An acetal guide on a cassette table is held by an M4 cap screw. Plastic creeps, so the screw would lose its grip within months. Please design an insert that carries the clamping force through the guide to the aluminium table.

The guide is 10 mm thick. The screw's head (4 mm high) and its washer (9 mm outside, 0.8 mm thick) must stay below the guide's top. Before tightening, the guide with its insert must shift 0.75 mm each way about the fixed screw. The hole in the guide will be reamed to suit you, up to 8 mm. The insert must stay in the guide when the screw is out. Tightening gives about 2.5 kN, and the joint must hold against a 50 N knock. Two per machine, 300 a year.

Head and washer take 4.8 mm of the 10 mm, so the sleeve is 5 mm long and the head stays 0.2 mm below the top.

Its bore is 4 + 2 × 0.75 = 5.5 mm, which gives the wanted shift. The outside is 7.55 mm for a 7.5 mm hole: 0.05 mm of press holds it in the acetal. At the chamfered lower end the ring still has an area of 14 mm², so 2.5 kN presses it with about 176 MPa, which is below the yield of stainless 303.

With friction of 0.15 the joint slips at about 375 N, well over the 50 N knock.

The part is turned, drilled and faced to length. A 0.3 mm chamfer at the lower end starts it into the hole.

The model, in build123d:

```python
"""Guide front sleeve."""

import math
from functools import cache
from typing import NamedTuple
from build123d import *

UP, DOWN, LEFT, RIGHT, FRONT, BACK = (0, 0, 1), (0, 0, -1), (-1, 0, 0), (1, 0, 0), (0, -1, 0), (0, 1, 0)
SIDES = (-1, 1)
ON = (Align.CENTER, Align.CENTER, Align.MIN)
CLEARANCE = {3: 3.4, 4: 4.5, 5: 5.5, 6: 6.6}
WASHER = {3: (7, 3.2, 0.5), 4: (9, 4.3, 0.8), 5: (10, 5.3, 1)}  # ISO 7089: outside, bore, thickness
toothed_t = 0.4
stroke = 260
thin_sheet, sheet = 1, 1.5
small_break = 0.3
base_w, base_t = 205, 12
prong_out = 57
column_y = 71
column_t = 15
column_top = 435
column_back = column_y + column_t
ear_z = 406
column_rib_x, column_rib_t, column_rib_d = 64, 12, 54
column_side, rear_y = column_rib_x + column_rib_t / 2, column_back + column_rib_d
top_plate_t = 12
top_plate_float = 0.8  # each way on its screws, to set the ball screw parallel to the rails
column_mid = column_y + column_t / 2
column_screw_x, column_screw_ys, column_screw_zs = 38, (100, 128), range(40, 401, 120)
top_screw_x, top_screw_y = 45, 120
rail_x, block_holes = 77.5, 20
rail_l = 420
rail_z = 14
rail_end = 10
rail_pitch = 25
rail_grip = 3.5
shoulder = 2
rail_y = column_y + shoulder
block_zs = (315, 395)
axis_y = 105
housing_z = 66
housing_h = 21
shim_t = 0.5  # in front of the housing; picked from 0.3 to 0.8 at assembly, to bring the screw's foot under the nut
housing_front = column_back + shim_t
housing_d = 2 * (axis_y - housing_front)
housing_screw_x = 24
housing_grip = 24
cap_t = 4
cap_circle = 29
cap_gap = 0.7  # under the flange, so that the spigot clamps two outer rings that are each 0.25 under size
nut_z = 376
flange_t = 10
flange_circle = 32
nut_bracket_screw_x, nut_bracket_screw_zs = 15, (386, 402)
brake_h = 14
brake_circle = 42
brake_z = column_top + top_plate_t
dust_cap_h = 25
dust_cap_circle = 58
motor_y = 18
stand_w = 78
stand_d = 46
stand_top = 116
motor_plate_t = 5
leg_t = 8
foot_t = 6
leg_x, motor_plate_z = (stand_w - leg_t) / 2, stand_top - motor_plate_t
foot_screw_x, stand_screw_y = 44, 16.5
stand_front = motor_y - stand_d / 2
stand_cover_zs = (34, 100)
liner_screw_x = 76
liner_screw_ys = (14, 32)
neck_h = 11
motor_z = stand_top + neck_h
motor_circle = 22
shaft_block_screw_y = 14
shaft_block_screw_z = 70
well_z = 83
retainer_screw_x = 13
frame_w, frame_t, frame_y, frame_top = 190, 15, 45, 765
frame_back, frame_mid = frame_y + frame_t, frame_y + frame_t / 2
frame_rib_screw_zs = range(355, 736, 95)
shield_x = 67.5
shield_zs = (432, 565, 698)
flag_z = 338
flag_h = 28
flag_screw_zs = (368, 392)
sub_plate_screw_xs = (69, 87)
sub_plate_screw_y = 30
level_r = 114
level_angles = (270, 30, 150)
level_l = 35
level_head = 6.4
pull_sunk = 5  # a pull screw inside each levelling screw draws the platform onto it
seat_floor = 2
platform_t = 8
platform_z = 790
platform_top = platform_z + platform_t
apron_screw_x, apron_screw_ys = 98, (0, 92)
guide_h = 10
h_bar_w = 5
groove_play = 0.05
groove_adjust, guide_adjust = 0.5, 0.75  # each way
sleeve_press = 0.05  # of the steel sleeves in the acetal
guide_front_screw, guide_rear_screw, guide_front_grip = (79, -12), (80, 12), 5
groove_w = h_bar_w + groove_play
centre_screw_x, centre_screw_y, centre_grip = 18, 6, 3.5  # y: from the groove's flank
centre_recess = 1.5
button_x = 35
holder_h = 23
holder_screw_y = 13
sensor_t = 7
sensor_holes = 19
sensor_hole_y = 11.5
beam_x, beam_y = (frame_w + sheet) / 2, 94
limit_trip = 1.5  # the limits trip this far beyond the stroke
home_z, bottom_z = flag_z + flag_h, flag_z - stroke
travel_beams = [(-1, home_z, 0), (1, home_z, limit_trip), (1, bottom_z, -limit_trip)]  # side, height, setting: home, upper limit, lower limit
ledge_t = 5
ledge_screws = (12.5, 20.5)
bar_x = 147
bar_y = 127.5
bar_w = 20
bar_z1 = 762
standoff_zs = (319, 399)
top_block_h = 43
top_block_screw_y = 6
ear_screw_y = 79
skirt_screw_ys, skirt_screw_z = (36, ear_screw_y), 7
rear_cover_zs = (40, 230, 420)
bracket_w = 2 * (prong_out + sheet)
bracket_y = -22
opening_zs = ((33, 93), (115, 187))
bracket_screw_ys = (-14, -3)
amplifier_z = 222.5
amplifier_holes = (-2, 16)
post_y = -14
post_z = 120
post_l = 31.5
post_end = bracket_w / 2 + post_l
p_clip_t = 2
lug_x = -60
lug_y = 26
lug_t = 0.8
table_lug_x, table_lug_y = 8, 146
small_ferrite_d = 19
case_rounding = 0.4
front_ferrite_y = -122
tie_ear_y = 9
tie_ear_t = 2
board_t = 1.6
board_holes = 90
guard_t = 2
pillar_l = 15
board_z = 15  # the height of its feet
board_x, board_reach, board_turn = 4, 55, 39  # reach: from the sill that it lies on to its middle
board_top = board_z + board_t
guard_z = board_top + pillar_l
board_earth = (17, -14)
centre_bars_at = [Pos(0, axis_y + s * groove_w / 2, platform_top) * Rot(Z=90 - 90 * s) for s in SIDES]
earth_at = Pos(lug_x, lug_y, base_t) * Rot(Z=-90)
table_earth_at = Pos(table_lug_x, table_lug_y, platform_z) * Rot(X=180)
bracket_tie_at = Pos(-bracket_w / 2, post_y + tie_ear_y, post_z) * Rot(Y=-90)
bracket_nut_at = bracket_tie_at * Pos(0, -tie_ear_y, -sheet) * Rot(X=180)
sill_z, case_r = opening_zs[0][0], case_rounding * small_ferrite_d
board_run, board_rise = bracket_y - (front_ferrite_y - small_ferrite_d / 2 + case_r), sill_z - (small_ferrite_d - case_r)
board_lean = math.degrees(math.atan2(board_rise, board_run) - math.asin(case_r / math.hypot(board_run, board_rise)))
board_at = Pos(board_x, bracket_y, sill_z) * Rot(X=board_lean) * Pos(0, -board_reach, -board_z) * Rot(Z=board_turn)
board_earth_at = board_at * Pos(*board_earth, board_z) * Rot(X=180)
board_nut_at = board_earth_at * Pos(Z=2 * lug_t + toothed_t)


def facing(point, way):
    """A place whose z axis points along way."""
    return Location(Plane(origin=point, z_dir=way))


def circle_of(y, z, diameter, angles):
    return [(diameter / 2 * math.cos(math.radians(a)), y + diameter / 2 * math.sin(math.radians(a)), z) for a in angles]


def row(way, points):
    return [facing(p, way) for p in points]


def pairs(way, points):
    """Each point and its mirror image across x = 0, the left ones first."""
    return [facing((s * x, y, z), (s * way[0], way[1], way[2])) for s in SIDES for x, y, z in points]


class Screws(NamedTuple):
    """A screwed joint. The places lie on the tapped face and point toward the heads; grip lies under a head, sunk is its counterbore.
    With adjust, the holes let the piece be set so far each way."""
    standard: str
    m: int
    length: int
    places: list
    grip: float
    sunk: float = 0
    adjust: float = 0

    @property
    def clearance(self):
        return self.m + 2 * self.adjust if self.adjust else CLEARANCE[self.m]

    @property
    def heads(self):
        return [place * Pos(Z=self.grip) for place in self.places]


class Sleeves(NamedTuple):
    """Steel sleeves, pressed into an acetal piece, through which the screws of a joint clamp metal on metal."""
    d: float
    joint: Screws

    @property
    def length(self):
        return round(self.joint.grip - WASHER[self.joint.m][2], 2)

    @property
    def counterbore(self):
        return WASHER[self.joint.m][0] + 2 * self.joint.adjust


CAP, BUTTON = "ISO4762", "ISO7380"
DIAGONALS = (45, 135, 225, 315)
rail_holes = range(rail_end, rail_l, rail_pitch)
block_pattern = [(u * block_holes / 2, v * block_holes / 2) for u in SIDES for v in SIDES]
board_pattern = [(u * board_holes / 2, v * board_holes / 2) for u in SIDES for v in SIDES]
travel_sensors_at = [Pos(s * beam_x, beam_y, z + setting - sensor_t / 2) for s, z, setting in travel_beams]
seats_at = [Pos(p) for p in circle_of(axis_y, platform_z, 2 * level_r, level_angles)]
post_at = Pos(bracket_w / 2, post_y, post_z) * Rot(Y=90)
screws = {
    "Column screw": Screws(CAP, 5, 16, pairs(DOWN, [(column_screw_x, column_mid, base_t), *[(column_rib_x, y, base_t) for y in (column_mid, *column_screw_ys)]]), 6, 6),
    "Column rib screw": Screws(CAP, 5, 20, pairs(FRONT, [(column_rib_x, column_back, z) for z in column_screw_zs]), 9, 6),
    "Top plate screw": Screws(CAP, 5, 25, pairs(UP, [(top_screw_x, column_mid, column_top), (column_rib_x, top_screw_y, column_top)]),
                              top_plate_t + WASHER[5][2], adjust=top_plate_float),
    "Rail screw": Screws(CAP, 3, 10, pairs(FRONT, [(rail_x, rail_y, rail_z + z) for z in rail_holes]), rail_grip),
    "Housing screw": Screws(CAP, 6, 35, pairs(BACK, [(housing_screw_x, column_back, housing_z + housing_h / 2)]), housing_grip, shim_t + housing_d - housing_grip),
    "Cap screw": Screws(CAP, 3, 10, row(UP, circle_of(axis_y, housing_z + housing_h, cap_circle, DIAGONALS)), cap_gap + cap_t),
    "Dust cap screw": Screws(CAP, 3, 30, row(UP, circle_of(axis_y, brake_z, dust_cap_circle, DIAGONALS)), dust_cap_h),
    "Ball nut screw": Screws(CAP, 4, 20, row(DOWN, circle_of(axis_y, nut_z, flange_circle, (30, 150, 210, 330))), flange_t),
    "Brake screw": Screws(CAP, 3, 20, row(UP, circle_of(axis_y, brake_z, brake_circle, (30, 150, 270))), brake_h),
    "Foot screw": Screws(CAP, 4, 16, pairs(UP, [(foot_screw_x, motor_y + s * stand_screw_y, base_t) for s in SIDES]), foot_t + WASHER[4][2]),
    "Shaft block screw": Screws(CAP, 4, 12, pairs(RIGHT, [(leg_x - leg_t / 2, motor_y + s * shaft_block_screw_y, shaft_block_screw_z) for s in SIDES]), 3.5, 4.5),
    "Retainer screw": Screws(BUTTON, 3, 8, pairs(UP, [(retainer_screw_x, motor_y, well_z)]), sheet),
    "Motor plate screw": Screws(CAP, 3, 10, pairs(UP, [(leg_x, motor_y + s * stand_screw_y, motor_plate_z) for s in SIDES]), motor_plate_t + WASHER[3][2]),
    "Motor screw": Screws(CAP, 3, 20, row(DOWN, circle_of(motor_y, motor_z, motor_circle, DIAGONALS)), neck_h + motor_plate_t),
    "Stand cover screw": Screws(BUTTON, 3, 6, pairs(FRONT, [(leg_x, stand_front, z) for z in stand_cover_zs]), thin_sheet),
    "Liner screw": Screws(BUTTON, 3, 8, pairs(UP, [(liner_screw_x, y, base_t) for y in liner_screw_ys]), thin_sheet),
    "Guide block screw": Screws(CAP, 3, 14, pairs(FRONT, [(rail_x + u, frame_back, z + v) for z in block_zs for u, v in block_pattern]), 11, 4),
    "Nut bracket screw": Screws(CAP, 4, 20, pairs(FRONT, [(nut_bracket_screw_x, frame_back, z) for z in nut_bracket_screw_zs]), 10.5, 4.5),
    "Frame rib screw": Screws(CAP, 4, 20, pairs(BACK, [(rail_x, frame_y, z) for z in frame_rib_screw_zs]), 10.5, 4.5),
    "Shield screw": Screws(BUTTON, 3, 8, pairs(BACK, [(shield_x, frame_back, z) for z in shield_zs]), thin_sheet),
    "Flag screw": Screws(CAP, 4, 8, pairs(RIGHT, [(frame_w / 2, frame_mid, z) for z in flag_screw_zs]), sheet),
    "Sub-plate screw": Screws(CAP, 5, 16, pairs(UP, [*[(x, frame_mid, frame_top) for x in sub_plate_screw_xs], (rail_x, sub_plate_screw_y, frame_top)]), 6, 6),
    "Pull screw": Screws(CAP, 4, 45, row(DOWN, [at.position for at in seats_at]), seat_floor + level_l + level_head - pull_sunk, pull_sunk),
    "Apron screw": Screws(BUTTON, 4, 8, pairs(DOWN, [(apron_screw_x, y, platform_z) for y in apron_screw_ys]), thin_sheet),
    "Guide front screw": Screws(CAP, 4, 12, pairs(UP, [(*guide_front_screw, platform_top)]), guide_front_grip + WASHER[4][2], adjust=guide_adjust),
    "Guide rear screw": Screws(BUTTON, 4, 18, pairs(UP, [(*guide_rear_screw, platform_top)]), guide_h + WASHER[4][2], adjust=guide_adjust),
    "Centre bar screw": Screws(BUTTON, 3, 12, [at * Pos(s * centre_screw_x, centre_screw_y, -centre_recess) for at in centre_bars_at for s in SIDES],
                               centre_recess + centre_grip + WASHER[3][2], adjust=groove_adjust),
    "Holder screw": Screws(CAP, 3, 20, row(DOWN, [(button_x + s * sensor_holes / 2, axis_y - holder_screw_y, platform_z) for s in SIDES]), 14, holder_h - 14),
    "Presence sensor screw": Screws(CAP, 3, 12, row(DOWN, [(button_x + s * sensor_holes / 2, axis_y + sensor_hole_y, platform_z - holder_h) for s in SIDES]), sensor_t),
    "Travel sensor screw": Screws(CAP, 3, 12, [at * Pos(s * sensor_holes / 2, sensor_hole_y) for at in travel_sensors_at for s in SIDES], sensor_t),
    "Sensor bracket screw": Screws(CAP, 3, 12, [facing((s * column_side, beam_y + sensor_hole_y, z - sensor_t / 2 - drop), (s, 0, 0))
                                                for s, z, _ in travel_beams for drop in ledge_screws], ledge_t),
    "Side bar screw": Screws(CAP, 6, 25, pairs(RIGHT, [(bar_x - bar_w / 2, bar_y, z) for z in standoff_zs]), 13, 7),
    "Top block screw": Screws(CAP, 4, 40, pairs(UP, [(bar_x, bar_y + s * top_block_screw_y, bar_z1) for s in SIDES]), 30, top_block_h - 30),
    "Front cover screw": Screws(BUTTON, 3, 8, pairs(RIGHT, [(base_w / 2, ear_screw_y, ear_z), *[(base_w / 2, y, skirt_screw_z) for y in skirt_screw_ys]]), sheet),
    "Rear cover screw": Screws(BUTTON, 3, 6, pairs(BACK, [(column_rib_x, rear_y, z) for z in rear_cover_zs]), thin_sheet),
    "Board bracket screw": Screws(CAP, 3, 8, pairs(RIGHT, [(prong_out, y, base_t / 2) for y in bracket_screw_ys]), sheet),
    "Amplifier screw": Screws(BUTTON, 3, 8, row(BACK, [(x, bracket_y, amplifier_z) for x in amplifier_holes]), sheet),
    "Cord post screw": Screws(BUTTON, 3, 8, row(LEFT, [post_at.position]), sheet),
    "Cord clip screw": Screws(BUTTON, 3, 8, row(RIGHT, [(post_end, post_y, post_z)]), p_clip_t),
    "Bracket tie screw": Screws(BUTTON, 3, 8, [bracket_nut_at * Rot(X=180)], sheet + tie_ear_t),
    "Earth screw": Screws(CAP, 3, 8, [earth_at], toothed_t + lug_t),  # its seat and thread are masked in anodising
    "Table earth screw": Screws(CAP, 3, 8, [table_earth_at], toothed_t + lug_t),  # masked likewise
    "Board earth screw": Screws(BUTTON, 3, 8, [board_nut_at * Rot(X=180)], board_t + 2 * lug_t + toothed_t),
    "Board screw": Screws(BUTTON, 3, 6, [board_at * Pos(x, y) * Rot(X=180) for x, y in board_pattern], 0),  # kept in its feet while the board is off the bracket
    "Guard screw": Screws(BUTTON, 3, 6, [board_at * Pos(x, y, guard_z) for x, y in board_pattern], guard_t),
}
sleeves = {f"{name} sleeve": Sleeves(d, screws[f"{name} screw"]) for name, d in (("Guide front", 7.5), ("Guide rear", 7.5), ("Centre bar", 6))}


def rod(diameter, z0, z1, mode=Mode.ADD):
    with Locations((0, 0, z0)):
        Cylinder(diameter / 2, z1 - z0, align=ON, mode=mode)


def bore(diameter, z0, z1):
    rod(diameter, z0, z1, Mode.SUBTRACT)


def rim(builder, end, axis=Axis.Z):
    """The outer edges of the first (0) or last (-1) face along an axis."""
    return builder.faces().filter_by(axis).sort_by(axis)[end].outer_wire().edges()


@cache
def make_sleeve(name):
    sleeve = sleeves[name]
    with BuildPart() as part:
        rod(sleeve.d + sleeve_press, 0, sleeve.length)
        chamfer(rim(part, 0), small_break)
        bore(sleeve.joint.clearance, 0, sleeve.length)
    return part.part


result = make_sleeve('Guide front sleeve')
```
